Between the two jaws of a gripper runs a fixed spine, 10 mm wide, with a pinion in a gap at its middle. We need a cover that keeps fingers and swarf off the teeth. Take the spine's top and centre as datum. There are M3 threads at 37 mm either side of the centre, countersunk to 4 mm across at the mouth. The racks' tops slide past 0.5 mm below the datum, and their tooth roots lie 6.75 mm from the centre line. Higher up, the jaws' sides pass 9.5 mm from that line. End plates stand 91 mm apart and rise 1.5 mm above the spine, and nothing may stand above them. It carries no working load, is splashed now and then, and is needed 1,500 times a year.

The end plates leave 1.5 mm of height, so this is a flat strip of 1.5 mm aluminium, laser cut and anodised against the splashes. I make it 15 mm wide: its edge, 7.5 mm from the middle, covers the rack teeth past their roots by 0.75 mm and stays 2 mm clear of the jaws' sides. At 90.8 mm long it has 0.1 mm of play at each end.

The screws must end flush. An M3 countersunk head is about 1.9 mm high, more than the strip's thickness. I therefore open the holes to 4.6 mm and countersink only the upper 1.1 mm, where the head bears. The head's lower end passes through and sits in the countersunk mouth of the spine's thread. The holes are opened and countersunk in a jig after cutting.

The part in FreeCAD (millimetres):

```python
"""Top strip."""

import FreeCAD as App
import Part
from FreeCAD import Vector

LENGTH = 95
SUNK_HEAD = 2.24  # ISO 10642: head over thread size
PLATE_T = 2
GUIDE_L = LENGTH - 2 * PLATE_T
STRIP_L, STRIP_W, STRIP_T, STRIP_SCREW_X = GUIDE_L - 0.2, 15, 1.5, 37
STRIP_HOLE_D = 4.6
STRIP_HOLES = [(-STRIP_SCREW_X, 0), (STRIP_SCREW_X, 0)]


def bore(shape, x, y, z, d, depth, lead):
    shape = shape.cut(Part.makeCylinder(d / 2, depth, Vector(x, y, z - depth)))
    return shape.cut(Part.makeCone(d / 2, d / 2 + lead, lead, Vector(x, y, z - lead)))


strip = Part.makeBox(STRIP_L, STRIP_W, STRIP_T, Vector(-STRIP_L / 2, -STRIP_W / 2, 0))
for x, y in STRIP_HOLES:
    strip = bore(strip, x, y, STRIP_T, STRIP_HOLE_D, STRIP_T, (3 * SUNK_HEAD - STRIP_HOLE_D) / 2)

result = strip
Part.show(result)
```
